The thumb of a robot hand leaves the palm through an opening that must be closed against dust, since greased gears lie behind it.

- Datum: X across the palm, Y toward the back of the hand, Z up from the wrist face, in mm.
- Opening: from X −32 to 1 and Z 38 to 70, in a 1.3 mm wall through X −19, Y −13, Z 55. The wall faces forward, turned 13° to the left and 5° up, so along the opening it runs from Y −10 to −18 at Z 55. Two covers meet in its edge, and both must still come off for service.
- Thumb link: 20 wide and 26 deep. It points left and 20° upward at rest, and may be gripped up to 19 mm beyond the bend axis, where vents begin on its underside. Its lowest 6 mm are a cover, which must also come off and has a screwdriver port 6 to 9 mm beyond that axis.
- Motion: the thumb swings 100° forward about an upright axis at X −19, Y −12, and bends 70° about an axis 20 further left and 10 further forward, at Z 59.
- The small drives can spare little torque for the seal.
- Make 2,000 a year.

A swing of 100° stretches the back of any plain sleeve, and a stiff sleeve would eat the drive's torque. I take soft silicone with a 0.7 mm wall and put three deep pleats, 3.5 mm apart, round the back, where the swing needs length. They fade out toward the front. Shallow creases help the rest to fold.

At the palm a neck fills the opening and a lip snaps in behind the wall, reaching 0.7 to 1.7 mm past the edge. The swing pulls hardest at the left edge, so there the lip becomes a hook 2 mm thick that reaches 4.5 mm.

At the thumb the cuff is 0.3 mm smaller all round than the link, so it lies close. That stretches it by only 2 %, against up to 45 % in the wall that pulls on it, so stretch alone won't hold it: silicone adhesive must hold it on the link. On the link's cover it stays dry, so that the cover comes off and the port can be reached; the stretch test must show whether this dry part stays put. A 1.6 mm vent lets air in and out.

The boot is pressed round a mandrel between two jaws and stripped off. I estimate 45 % stretch at the lower back corner at full swing, and more with the bend added; that needs a test.

CAD program (CadQuery, mm):

```python
"""Thumb boot."""

import math
import cadquery as cq

DRAFT = 1.2  # degrees, on the thumb link's sides; the boot's skin leans half as much again
SWING_AT = (-19, -12, 59)
BEND_OUT, BEND_FRONT = 20, 10  # bend axis from swing axis
THUMB_RISE = 20
THUMB_TOP = -7
THUMB_RIM = 13
THUMB_CORNER = 2.6
THUMB_ROWS = [(2, 10.2, 18.7, 4.5), (-27, 10.2, 18.7, 4.5), (-54, 8.3, 18.3, 5), (-66, 8.3, 18.3, 5)]  # z, half width, back, its corner
SHELL_WALL = 1.3
BOOT_ROWS = [
    (-54, 43.3, 73.3, 10.2, 33.6, (5.5, 5.5), 22),
    (-46, 40.2, 72, 9.7, 33.6, (5, 5), 21.5),
    (-41.5, 38.5, 73.5, 9.4, 34.2, (4.4, 5), 20.5),
    (-37, 37, 74.3, 5, 34.5, (3.9, 5), 17.5),
    (-30, 35.3, 74.6, 1, 34.8, (3.6, 5), 15),
    (-19, 34.8, 73.8, 1, 33.3, (3.2, 5), 15),
    (-8, 35.5, 72.3, 4, 30, (2.8, 5), 16.5),
    (-2, 38.5, 70.5, 7, 27.3, (2.6, 5), 17.5),
    (2.8, 44, 66.5, 10, 24, (2.5, 5), 18.5),
    (4.6, 50, 62, 13, 21.3, (2.5, 5), 19),
]
BOOT_WALL, BOOT_FOLD, BOOT_STRETCH, BOOT_LIFT = 0.7, 2.2, 0.3, 0.3
BOOT_CREASES, BOOT_VENT, VENT_D = (-44, -38.5, -29, -18, -7), (-38.5, -29.5, 66), 1.6
PLEATS = [(-49.6, 40.6, 73, 41.4, 70.7), (-46.1, 39.2, 73, 41.2, 69.5), (-42.6, 37.6, 74.2, 40.4, 68.3)]
PLEAT_PITCH, PLEAT_W, VALLEY_W, PLEAT_Y, VALLEY_Y = 3.5, 2.4, 1.2, -4.5, -10.3
BOOT_SEAT, BOOT_FACING = (-19, -13, 55), (-0.23, -1, 0.09)
BOOT_WINDOW = [(-32.3, 46, 5), (0.8, 38.5, 14), (0.8, 69.5, 12), (-32.3, 70.3, 3)]
BOOT_LIP = [(-34, 45, 7.5), (1.5, 37.6, 14.7), (1.5, 70.2, 12.7), (-34, 72, 4.7)]
BOOT_HOOK, BOOT_HOOK_T = [(-36.8, 52, 2), (-32.3, 50), (-32.3, 68.5), (-36.8, 68, 2)], 2  # behind the wall at the left edge, where the swing pulls
FRONT = cq.Plane.named("XZ")
SEAT = cq.Plane(origin=BOOT_SEAT, normal=BOOT_FACING)
LEAN = math.tan(math.radians(DRAFT))


def outline(corners):
    flat = cq.Sketch().polygon([c[:2] for c in corners + corners[:1]])
    for u, v, radius in (c for c in corners if len(c) > 2 and c[2]):
        flat = flat.vertices(cq.NearestToPointSelector((u, v, 0))).fillet(radius).reset()
    return flat


def grown(corners, by):
    """An anticlockwise outline, moved outward."""
    out = []
    for before, corner, after in zip(corners[-1:] + corners[:-1], corners, corners[1:] + corners[:1]):
        a, b = (cq.Vector(q[1] - p[1], p[0] - q[0]).normalized() for p, q in ((before, corner), (corner, after)))
        point = cq.Vector(*corner[:2]) + (a + b) * (by / (1 + a.dot(b)))
        out.append((point.x, point.y, corner[2] + by * math.copysign(1, a.cross(b).z) if len(corner) > 2 and corner[2] else 0))
    return out


def across(corners, x0, x1):
    """Extrudes an outline in y and z along x."""
    return cq.Workplane("YZ", origin=(x0, 0, 0)).placeSketch(outline(corners)).extrude(x1 - x0)


def section(x, y0, y1, z0, z1, n, mid, steps=16):
    """The outline across X: y0 to y1 wide at height mid, z0 to z1 high; n above and below: 2 an ellipse, 6 nearly square."""
    y, half, edges = (y0 + y1) / 2, (y1 - y0) / 2, []
    for high, power in zip((z1 - mid, z0 - mid), n):
        lean = min(1.5 * LEAN * abs(high), 0.6 * half)
        turns = [k * math.pi / 400 for k in range(401)]
        rise = [abs(math.sin(t)) ** (2 / power) if 0 < k < 400 else 0 for k, t in enumerate(turns)]
        fine = [(y + (half - lean * r) * math.copysign(abs(math.cos(t)) ** (2 / power), math.cos(t)), mid + high * r) for t, r in zip(turns, rise)]
        run = [0]
        for a, b in zip(fine, fine[1:]):
            run.append(run[-1] + math.dist(a, b))
        points = [fine[0]]
        for k in range(1, steps):
            s = run[-1] * k / steps
            i = sum(r <= s for r in run) - 1
            points.append([a + (b - a) * (s - run[i]) / (run[i + 1] - run[i]) for a, b in zip(fine[i], fine[i + 1])])
        points.append(fine[-1])
        ways = [cq.Vector(0, -lean, way * high).normalized() * (run[-1] / steps) for way in (1, -1)]
        edges.append(cq.Edge.makeSpline([cq.Vector(x, *p) for p in points], ways, parameters=list(range(steps + 1)), scale=False))
    return cq.Wire.assembleEdges(edges)


def even(rows, count):
    """Rows at even steps, on curves that pass through the given ones and never overshoot them."""
    flat = [(*r[:5], *r[5], r[6]) for r in rows]
    steps = [math.hypot(b[0] - a[0], max(abs(v - u) for u, v in zip(a[1:5], b[1:5]))) for a, b in zip(flat, flat[1:])]
    rates = [[(v - u) / h for u, v in zip(a, b)] for a, b, h in zip(flat, flat[1:], steps)]
    slopes = [rates[0], *([2 * p * q / (p + q) if p * q > 0 else 0 for p, q in zip(a, b)] for a, b in zip(rates, rates[1:])), rates[-1]]
    out = []
    for i in range(count):
        s, k = i * sum(steps) / (count - 1), 0
        while k < len(steps) - 1 and s > steps[k]:
            s, k = s - steps[k], k + 1
        t, h = s / steps[k], steps[k]
        r = [(1 + 2 * t) * (1 - t) ** 2 * a + t * (1 - t) ** 2 * h * p + t * t * (3 - 2 * t) * b + t * t * (t - 1) * h * q for a, b, p, q in zip(flat[k], flat[k + 1], slopes[k], slopes[k + 1])]
        out.append((*r[:5], (r[5], r[6]), r[7]))
    return out


def within(rows, wall):
    """The rows of the room inside a wall."""
    near = [(rows[max(k - 1, 0)], rows[min(k + 1, len(rows) - 1)]) for k in range(len(rows))]
    return [(r[0], *(r[i] + wall * math.hypot(1, (b[i] - a[i]) / (b[0] - a[0])) * (1 if i % 2 else -1) for i in range(1, 5)), *r[5:]) for r, (a, b) in zip(rows, near)]


def skin(rows, plane):
    """A smooth solid through even rows."""
    return cq.Workplane(obj=cq.Solid.makeLoft([section(*r).moved(cq.Location(plane)) for r in rows]))


def trough(lower, wall=0):
    """The thumb's body above or below its rim, or the room inside a wall."""
    sections = []
    for z, half, back, corner in THUMB_ROWS:
        floor, radius = (back - wall, corner - wall) if lower else (THUMB_TOP + wall, THUMB_CORNER - wall)
        rim = THUMB_RIM + math.copysign(wall, THUMB_RIM - floor)
        low, high = half - wall - abs(floor - THUMB_RIM) * LEAN, half - wall + wall * LEAN
        flat = outline([(-high, rim), (-low, floor, radius), (low, floor, radius), (high, rim)])
        sections.append(flat.moved(cq.Location((0, 0, z))))
    return cq.Workplane("XY").placeSketch(*sections).loft(ruled=True)


def seat_layer(low, high):
    """All the space between two planes parallel to the boot's seat."""
    return cq.Workplane(SEAT).workplane(offset=low).rect(300, 300).extrude(high - low)


def on_seat(corners, low, high):
    """A slab of an outline, between two planes parallel to the boot's seat."""
    prism = cq.Workplane("XZ", origin=(0, 5, 0)).placeSketch(outline(corners)).extrude(45)
    return prism.intersect(seat_layer(low, high))


def boot_skin(wall):
    rows = within(BOOT_ROWS, wall)
    rows[-1] = (rows[-1][0] - wall, *rows[-1][1:])
    folded = []
    for x, bottom, top, back, front, n, mid in even(rows, 64):
        fold = BOOT_FOLD * min(1, max(0, x + 47) / 10) * sum(math.exp(-(((x - crease) / (1.4 + wall / 2)) ** 2)) for crease in BOOT_CREASES)
        folded.append((x, bottom + fold * 0.8, top - fold * 0.8, back, front - fold, n, mid))
    return skin(folded[3 * bool(wall) :], FRONT)


def boot_pleats(wall):
    """Crests and valleys, which fade out toward the front."""
    crest, valley = PLEAT_W / 2 - wall, VALLEY_W / 2 + wall
    crests, valleys = [], []
    for x, bottom, top, low, high in PLEATS:
        ridge = [(-28, bottom + 4), (-23, bottom, 6), (PLEAT_Y, bottom, 6), (PLEAT_Y, top, 6), (-23, top, 6), (-28, top - 4)]
        fold = across(grown(ridge, -wall), x - crest, x + crest)
        crests.append(fold.faces("|X").edges().fillet(crest - 0.2))
        root = [(-27, low, 5), (VALLEY_Y, low, 5), (VALLEY_Y, high, 4.5), (-27, high, 5)]
        around = [(-35, low - 8), (0, low - 8), (0, high + 8), (-35, high + 8), *root[::-1]]
        middle = x + PLEAT_PITCH / 2
        fold = across(grown(around, wall), middle - valley, middle + valley)
        valleys.append(fold.faces("|X").edges().fillet(valley - 0.2))
    return crests, valleys


def pleated_skin(wall):
    crests, valleys = boot_pleats(wall)
    body = boot_skin(wall).intersect(seat_layer(BOOT_LIFT + wall, 100))
    for crest in crests:
        body = body.union(crest)
    for valley in valleys:
        body = body.cut(valley)
    return body


def boot_body():
    return (
        pleated_skin(0)
        .union(on_seat(BOOT_LIP, 0, BOOT_LIFT + 0.1))
        .union(on_seat(grown(BOOT_WINDOW, -0.05), -SHELL_WALL - 0.1, 0.2))  # neck
        .union(on_seat(BOOT_LIP, -SHELL_WALL - 0.9, -SHELL_WALL))  # lip behind the wall
        .union(on_seat(BOOT_HOOK, -SHELL_WALL - BOOT_HOOK_T, -SHELL_WALL))
    )


def boot_vent():
    return cq.Workplane("XY", origin=BOOT_VENT).circle(VENT_D / 2).extrude(8)


def boot_room():
    cuff = (  # smaller than the link that it grips
        trough(False, BOOT_STRETCH)
        .union(trough(True, BOOT_STRETCH))
        .intersect(across([(-8, -26), (20, -26), (20, -0.5), (10, -0.5), (-8, -6)], -12, 12))
    )
    return (
        pleated_skin(BOOT_WALL)
        .union(on_seat(grown(BOOT_WINDOW, -0.9), -4, 1.4))
        .union(cq.Workplane(obj=cuff.val().moved(BEND)))
    )


BEND = (
    cq.Location(SWING_AT)
    * cq.Location((-BEND_OUT, -BEND_FRONT, 0), (0, 1, 0), THUMB_RISE)
    * cq.Location(cq.Plane(origin=(0, 0, 0), xDir=(0, -1, 0), normal=(1, 0, 0)))
)

result = boot_body().cut(boot_room()).cut(boot_vent())
```
